Please design the chamber roof of a bench-top UV cabinet, 600 a year. It reflects 254 nm light down, carries 0.7 kg of lamps and gear, and may weigh 2 kg. It is wiped with ethanol.

In mm, X is from the centre, Y forward from the back panel's face, Z up from the hood ledges' undersides.

- Ledges: M4 nuts at X ±344, Y 44, 224, 404.
- Side panes: inner faces X ±357, tops Z 0. The roof is lowered between them.
- Back panel, 1.2 thick: M4 screws from the chamber at X 0, ±250, Z −20.5.
- Door pane, leaning back 9°: M4 screws from the chamber leave its outer face at X 0, ±250, Y 459, Z −17.7.
- Snap-in lamp holders: openings 13.3 (X) x 25.5 at X ±223.7, Y 124, 264, 354; sheet to 1.7.
- Gear above, M4, at X/Y: −148/194, 108/194, −103/309, 63/309, 92/64, 168/64, 203/54, 267/54, 160/14, 280/114, 280/314, −60/34, 310/34.

The roof must reflect UV, hold the gear and join ledges, back panel and door pane. I fold it from laser-cut 1.5 mm 5052-H32, which needs no press tool at 600 a year. It stays bare, because powder coat would absorb the UV. Its 0.39 m² weighs 0.39 x 1.5 x 2.68 = 1.6 kg; 1.2 mm stainless would weigh 3.7 kg. The lamp holders grip up to 1.7 mm, so they snap straight in.

The front flange is bent through 81° to lie flat on the leaning pane. The rear flange stands behind the back panel. Both have 5.4 mm holes for pressed-in M4 nuts, since their screws come from the chamber.

The side flanges clear the panes by about 1 mm at the top and 3.2 mm at their lower edges, so they guide the roof in as it is lowered.

The ledge holes are 5.5 mm, to allow for folding errors. Thirteen 4 mm holes take pressed-in studs for the gear.

The model, in FreeCAD:

```python
"""Ceiling. Reflector and gear tray; its flanges guide the walls and take the door and the back

In the finished solid Y = 0 is the back panel's face, but Y points to the rear, so the brief's Y are negative here.
Z = 0 is the sheet's underside, 1.5 below the ledges. CEILING_Z and HINGE_Z count from the bench,
LEDGE_Y and TUBE_YS from the cabinet's front.
"""

import math
import FreeCAD as App
import Part
from FreeCAD import Vector

DEPTH = 544
SS = 1.2
AL = 1.5
PANE, LINER = 6, 3
GLAZING = PANE + LINER
LOOSE_M4 = 5.5  # between bent pieces, whose holes stray by up to 0.5
CLINCH_M4 = 5.4
FOOT_H = 10
WALL_X = 366
WALL_LEAN = 9
WALL_TOE = -4
LEAD_IN = 2.5
WALL_Z = FOOT_H + SS
CEILING_Z = 647
TOP_SCREWS = [(x, 628) for x in (-250, 0, 250)]
LEDGE_Y = 320
LEDGE_X = 344
LEDGE_PITCH = 180
SKIRT = 26  # the ceiling's flanges
TUBE_YS, HOLDER_CUT = (190, 280, 420), (13.3, 25.5)  # white, UV, UV
T8 = dict(d=26, length=437.4, pins=12.7, drop=20)  # IEC 60081, caps G13
HOLDER_T = 9
UV_BALLAST = (240, 40, 30, 2, 8)
WHITE_BALLAST = (150, 40, 28, 2, 4)
RELAY, EAR = (60, 40, 35, 4, 1), 8  # EAR: from the end of a case to its screw
POLES, POLE_PITCH = 4, 12
HINGE_Z = 336
UPPER_H = 311
THUMB_SCREWS = [(x, UPPER_H - 14) for x in (-250, 0, 250)]


def wall_edge(z):
    """The y of the walls' front edges at height z."""
    return WALL_TOE + (z - WALL_Z) * math.tan(math.radians(WALL_LEAN))


DOOR = App.Placement(
    Vector(0, wall_edge(HINGE_Z) - DEPTH, HINGE_Z - CEILING_Z),
    App.Rotation(Vector(1, 0, 0), 90 - WALL_LEAN),
)
UV_GEAR, WHITE_GEAR, RELAY_AT = (-20, 350 - DEPTH), (-20, 235 - DEPTH), (130, 480 - DEPTH)
TOP_STRIP, TOP_EARTH = (235, 490 - DEPTH), (310, 510 - DEPTH)
HOOD_CLIPS = [(160, 530 - DEPTH), *[(280, y - DEPTH) for y in (430, 230)]]
RELAY_CLIP = (-60, 510 - DEPTH)


def ears(place, gear):
    return [(place[0] + s * (gear[0] / 2 + EAR), place[1]) for s in (-1, 1)]


def strip_ears(place):
    return [(place[0] + s * (POLES * POLE_PITCH / 2 + EAR), place[1]) for s in (-1, 1)]


CEILING_STUDS = ears(UV_GEAR, UV_BALLAST) + ears(WHITE_GEAR, WHITE_BALLAST) + ears(RELAY_AT, RELAY) + strip_ears(TOP_STRIP) + HOOD_CLIPS + [RELAY_CLIP]
CEILING_SCREWS = [(s * LEDGE_X, LEDGE_Y - DEPTH + k * LEDGE_PITCH) for s in (-1, 1) for k in (-1, 0, 1)]
HOLDERS = [(s * (T8["length"] / 2 + 0.5 + HOLDER_T / 2), y - DEPTH) for y in TUBE_YS for s in (1, -1)]


def rounded_face(points, radii):
    """Face in XY with rounded corners; the first and last corners are sharp."""
    edges, at = [], points[0]
    for k in range(1, len(points)):
        p, r = points[k], radii[k]
        if r:
            u = (points[k - 1] - p).normalize()
            v = (points[k + 1] - p).normalize()
            half = u.getAngle(v) / 2
            start = p + u * (r / math.tan(half))
            end = p + v * (r / math.tan(half))
            middle = p + (u + v).normalize() * (r / math.sin(half) - r)
            edges.append(Part.LineSegment(at, start).toShape())
            edges.append(Part.Arc(start, middle, end).toShape())
            at = end
        else:
            edges.append(Part.LineSegment(at, p).toShape())
            at = p
    edges.append(Part.LineSegment(at, points[0]).toShape())
    return Part.Face(Part.Wire(edges))


def bent(points, t):
    """Section of bent sheet: one face follows the points, and the metal lies to their right."""
    near = [Vector(x, y, 0) for x, y in points]
    sides = [(b - a).cross(Vector(0, 0, 1)).normalize() for a, b in zip(near, near[1:])]
    far = [p + (a + b) * (t / (1 + a.dot(b))) for p, a, b in zip(near, sides[:1] + sides, sides + sides[-1:])]
    near_radii = [2 * t if a.cross(b).z < 0 else t for a, b in zip(sides, sides[1:])]
    far_radii = [3 * t - r for r in near_radii]
    return rounded_face(far + near[::-1], [0, *far_radii, 0, 0, *near_radii[::-1], 0])


def both(points):
    """The points, then their mirror images in reverse."""
    return points + [(-x, y) for x, y in reversed(points)]


def hole(x, y, diameter):
    """Cutter for a hole through the flat of the ceiling."""
    return Part.makeCylinder(diameter / 2, 4 * AL, Vector(x, y, -2 * AL))


side = WALL_X - GLAZING - 0.7
out = (GLAZING + AL) / math.cos(math.radians(WALL_LEAN)) + DEPTH

# front and back flanges, drawn in YZ
front = [(wall_edge(CEILING_Z + z) - out, z) for z in (-SKIRT, AL)]
half_width = side - 2 * AL - 1
section = bent([*front, (SS + AL, AL), (SS + AL, -SKIRT - 2)], AL)
section.Placement = App.Placement(Vector(-half_width, 0, 0), App.Rotation(Vector(1, 1, 1), 120))
ceiling = section.extrude(Vector(2 * half_width, 0, 0))

# side flanges, drawn in XZ
section = bent(both([(LEAD_IN - side, -SKIRT), (-side, AL)]), AL)
section.Placement = App.Placement(Vector(0, -2, 0), App.Rotation(Vector(1, 0, 0), 90))
sides = section.extrude(Vector(0, -(DEPTH - wall_edge(CEILING_Z) - 6), 0))
ceiling = ceiling.fuse(sides).removeSplitter()

cuts = [hole(x, y, LOOSE_M4) for x, y in CEILING_SCREWS]
cuts += [hole(x, y, 4) for x, y in CEILING_STUDS + [TOP_EARTH]]
for x, y in HOLDERS:
    corner = Vector(x - HOLDER_CUT[0] / 2, y - HOLDER_CUT[1] / 2, -2 * AL)
    cuts.append(Part.makeBox(*HOLDER_CUT, 4 * AL, corner))
for x, z in TOP_SCREWS:
    cuts.append(Part.makeCylinder(CLINCH_M4 / 2, 4 * AL, Vector(x, 0, z - CEILING_Z), Vector(0, 1, 0)))
for x, y in THUMB_SCREWS:
    screw = Part.makeCylinder(CLINCH_M4 / 2, 4 * AL, Vector(x, y, GLAZING - 2 * AL))
    cuts.append(screw.transformed(DOOR.toMatrix()))

result = ceiling.cut(cuts)
Part.show(result)
```
